Brewers open the pipe clamps on their tanks by hand, and this part is the half that swings away. Sizes are from the pipe's axis, midway between two flanges 50.5 mm across, with 2.85 mm rims and 20° backs, 1.35 mm apart when clamped, on necks up to 39 mm. It turns on an M5 screw 38 mm to one side, between two fixed eyes 13 mm across and 6.5 mm apart. A fixed M6 bolt stands 41 mm out on the other side and must enter and leave as the part swings. A knob with a 14 mm flange then bears on it with up to 1.7 kN. We need 1,800 a year, for wet service up to 60 °C.

Because the bolt is fixed and this half moves on an arc, a plain hole would jam on it. The lug therefore has a slot 6.4 mm wide, open at its outer end, in which the bolt can shift outward as the part swings. The knob's flange bears on both prongs, at roughly 25 MPa under 1.7 kN.

That load, and the need to stay stiff when warm, call for nylon with 30% glass, injection moulded. A blade in the tool forms the slot, which widens slightly along the pull.

The half ring has a channel with 20° flanks that wedge on the flange backs, and about 4 mm of wall behind it. It ends 2 mm short of the middle plane so that tightening has somewhere to go.

At the hinge a single 6 mm eye fits the 6.5 mm space, with a 5.3 mm hole for the screw, and the ring is cut away beside it to clear the fixed eyes. The lug is cored between ring and slot to keep the walls even.

CAD program (CadQuery, mm):

```python
"""Fork jaw."""

from math import cos, radians, sin, tan
import cadquery as cq

FLANGE_R, FLANGE_RIM, FLANGE_BACK = 50.5 / 2, 2.85, 20
GASKET_T = 1.8
GASKET_SQUEEZE = 0.45
FACE_GAP = GASKET_T - GASKET_SQUEEZE
JAW_IN, JAW_OUT, JAW_W, JAW_TAPER, JAW_EDGE, JAW_GAP = 21, 33, 21, 14, 6, 2
CHANNEL_R = 29
HINGE_X = -38
KNUCKLE_R = 6.5
TONGUE_W = 6
HINGE_PLAY = 0.25
HINGE_HOLE = 5.3
BOLT_X, LUG_END, LUG_TOP, LUG_W, SLOT_W = 41, 54, 15, 15, 6.4
LUG_WALL = 3
HOLLOW_W = 6.8
LUG_HOLLOW_X = 33.5
DRAFT = 1


def slope(angle):
    return tan(radians(angle))


def flange_t(r):
    return FLANGE_RIM + (FLANGE_R - r) * slope(FLANGE_BACK)


def ring(points, edge):
    """A profile with rounded outer corners, turned about the z axis."""
    section = cq.Sketch().polygon([*points, points[0]]).vertices(">X").fillet(edge)
    return cq.Workplane("XZ").placeSketch(section).revolve(360, (0, 0, 0), (0, 1, 0))


def jaw_channel():
    """The room inside the jaws: its flanks lie on the backs of both flanges."""
    mouth, root = (FACE_GAP / 2 + flange_t(r) for r in (JAW_IN, CHANNEL_R))
    return ring([(0, -JAW_W), (JAW_IN, -JAW_W), (JAW_IN, -mouth), (CHANNEL_R, -root),
                 (CHANNEL_R, root), (JAW_IN, mouth), (JAW_IN, JAW_W), (0, JAW_W)], 1)


def knuckle(low, high):
    """An eye between two heights, with a web up to the ring."""
    web = (
        cq.Workplane("XY", origin=(0, 0, low))
        .polyline([(0, 0), (KNUCKLE_R, 0), (KNUCKLE_R, JAW_GAP), (2 * KNUCKLE_R, JAW_GAP), (2 * KNUCKLE_R, LUG_TOP),
                   (KNUCKLE_R * cos(radians(140)), KNUCKLE_R * sin(radians(140)))])
        .close()
        .extrude(high - low)
    )
    drafted = (
        cq.Workplane("ZX", origin=(0, 0, (low + high) / 2))
        .rect(high - low, JAW_OUT)
        .extrude(JAW_IN, both=True, taper=DRAFT * 0.6)
    )
    eye = cq.Workplane("XY", origin=(0, 0, low)).circle(KNUCKLE_R).extrude(high - low).union(web).intersect(drafted)
    return eye.translate((HINGE_X, 0, 0))


def lug_hollow(start_x=JAW_IN, end_x=LUG_HOLLOW_X, top=LUG_TOP - LUG_WALL):  # cores the lug out from the split face
    section = cq.Sketch().rect(HOLLOW_W, end_x - start_x).vertices().fillet(1.5)
    return (
        cq.Workplane("ZX", origin=((start_x + end_x) / 2, 0, 0))
        .placeSketch(section)
        .extrude(top, taper=DRAFT)
    )


def jaw(knuckles, gaps):
    """A half ring with its lug; knuckles and the gaps for the other jaw's are (from z, to z)."""
    back = JAW_W / 2 - (JAW_OUT - JAW_IN) * slope(JAW_TAPER)
    half = ring([(JAW_IN, -JAW_W / 2), (JAW_OUT, -back), (JAW_OUT, back), (JAW_IN, JAW_W / 2)], JAW_EDGE)
    half = half.intersect(
        cq.Workplane("XY", origin=(0, JAW_GAP, 0))
        .box(3 * JAW_OUT, 2 * JAW_OUT, 2 * JAW_W, centered=(True, False, True))
    )
    lug = (
        cq.Workplane("ZX", origin=((JAW_IN + LUG_END) / 2, JAW_GAP, 0))
        .placeSketch(cq.Sketch().rect(LUG_W, LUG_END - JAW_IN).vertices().fillet(2))
        .extrude(LUG_TOP - JAW_GAP, taper=DRAFT)
        .faces(">Y").edges().fillet(1)
    )
    half = half.union(lug)
    for low, high in gaps:
        half = half.cut(
            cq.Workplane("XY", origin=(HINGE_X, 0, low)).circle(KNUCKLE_R + 2 * HINGE_PLAY).extrude(high - low)
        )
    for low, high in knuckles:
        half = half.union(knuckle(low, high))
    pin = cq.Workplane("XY", origin=(HINGE_X, 0, -JAW_W / 2)).circle(HINGE_HOLE / 2).extrude(JAW_W)
    return half.cut(pin).cut(jaw_channel()).cut(lug_hollow())


bolt_slot = (
    cq.Workplane("ZX", origin=(LUG_END, 0, 0))
    .slot2D(2 * (LUG_END - BOLT_X + 1) + SLOT_W, SLOT_W, 90)
    .extrude(LUG_TOP, taper=-DRAFT)
)
fork_jaw = jaw([(-TONGUE_W / 2, TONGUE_W / 2)], [(-JAW_W, -TONGUE_W / 2), (TONGUE_W / 2, JAW_W)]).cut(bolt_slot)

result = fork_jaw
```
